- Ties the lower ends of two rails in a mast frame that rises 1,700 mm, and is the target of the switch that proves the mast is down.
- Datum: the rails' rear faces and the centre line. The rails lie between 244.5 and 324.5 mm off centre.
- Switch: 60 mm behind the datum, 150 mm off centre. It is inductive and needs its target 6 mm above its face, which is 202 mm above the floor.
- Above: another frame's foot, underside at 240 mm. From it hang M16 studs and nuts to 206 mm, 31 mm behind the datum and ±282.5 mm off centre, and an 18 mm bolt head to 228 mm, 10 mm behind the datum on the centre line.
- In front: that other frame's two rails, 187.5 to 237.5 mm off centre, with their rear faces on the datum. They slide up past this part.
- Passed while rising: a cross tie 100 mm behind the datum, and cylinder clamps from 305.5 mm off centre.
- Side load: 2.7 kN, from rollers 75 mm ahead of the datum. 200 a year.

The gap is low: the underside must be at 208 mm for the switch, and the next foot starts at 240 mm. A flat 25 mm plate of S355 fills it with 7 mm to spare. It is laser cut and welded to the rails' rear faces.

Its outline is what its neighbours leave. The rear edge lies 93 mm behind the rails, 7 mm clear of the cross tie. The ends stop at 302 mm, 3.5 mm inside the clamps. The front edge is set back 25 mm in the middle, which clears the bolt head by 6 mm and the other frame's rails by 5 mm.

The hanging nuts reach below the plate's top, so each end has a notch 36 mm wide round them. Between notch and rail only 13 mm remains, but the full plate meets the rail just inboard of it. The 2.7 kN acts at the rollers, 134 mm from the plate's middle, and bends it there by about 19 MPa. The neck between the notch's corner and the inner end of the weld is 29 mm wide and bears about 65 MPa, far below the steel's yield of 345 MPa.

The model, in FreeCAD:

```python
"""Middle foot. x points forward, with the rails' rear faces at x = 925; y = 0 is the centre line, and z = 0 the underside, 208 above the floor."""

import FreeCAD as App
import Part
from FreeCAD import Vector

LEG_SECTION = (160, 60, 20)  # the outer mast rail, a channel: depth, flange, wall
OUTER_X = 1000
OUTER_Y = 389.5
NEST_X = OUTER_X
NEST_GAP = 5
MIDDLE_SECTION = (150, 40, 15)
NEST_REAR = NEST_X - MIDDLE_SECTION[0] / 2
MIDDLE_Y = OUTER_Y - LEG_SECTION[1] - NEST_GAP - MIDDLE_SECTION[1]
TIE_T = 25
CHEEK_T = 20
CHEEK_Y = MIDDLE_Y + MIDDLE_SECTION[1] - CHEEK_T
MAIN_SHEAVE_AT = (830, 2785)
SHEAVE_TREAD_D = 110
CHAIN_D = 18
CHAIN_Z = 22
CHAIN_R = (SHEAVE_TREAD_D + CHAIN_D) / 2
MAIN_CHAIN_Y = CHEEK_Y - CHAIN_Z
BOTH = (-1, 1)  # the near side, then the far side


def symmetric(half):
    """An outline from its half on +y."""
    return [(x, -y, *r) for x, y, *r in half] + half[::-1]


def prism(points, height):
    """A solid standing on z = 0, through corners (x, y) or (x, y, radius)."""
    corners = [Vector(p[0], p[1], 0) for p in points]
    solid = Part.Face(Part.makePolygon(corners + corners[:1])).extrude(Vector(0, 0, height))
    for x, y, *radius in points:
        if radius:
            middle = Vector(x, y, height / 2)
            edges = [e for e in solid.Edges if e.CenterOfMass.distanceToPoint(middle) < 0.001]
            solid = solid.makeFillet(radius[0], edges)
    return solid


def block(x0, x1, y0, y1, height, radius):
    return prism([(x0, y0, radius), (x1, y0, radius), (x1, y1, radius), (x0, y1, radius)], height)


tie = prism(symmetric([(832, 302, 10), (NEST_REAR, 302), (NEST_REAR, 245), (900, 220, 10)]), TIE_T)
for s in BOTH:  # room for the nuts of the inner frame's anchors
    y0, y1 = sorted((s * (MAIN_CHAIN_Y - 17), s * (MAIN_CHAIN_Y + 40)))
    tie = tie.cut(block(MAIN_SHEAVE_AT[0] + CHAIN_R - 18, MAIN_SHEAVE_AT[0] + CHAIN_R + 18, y0, y1, TIE_T, 12))

result = tie
Part.show(result)
```
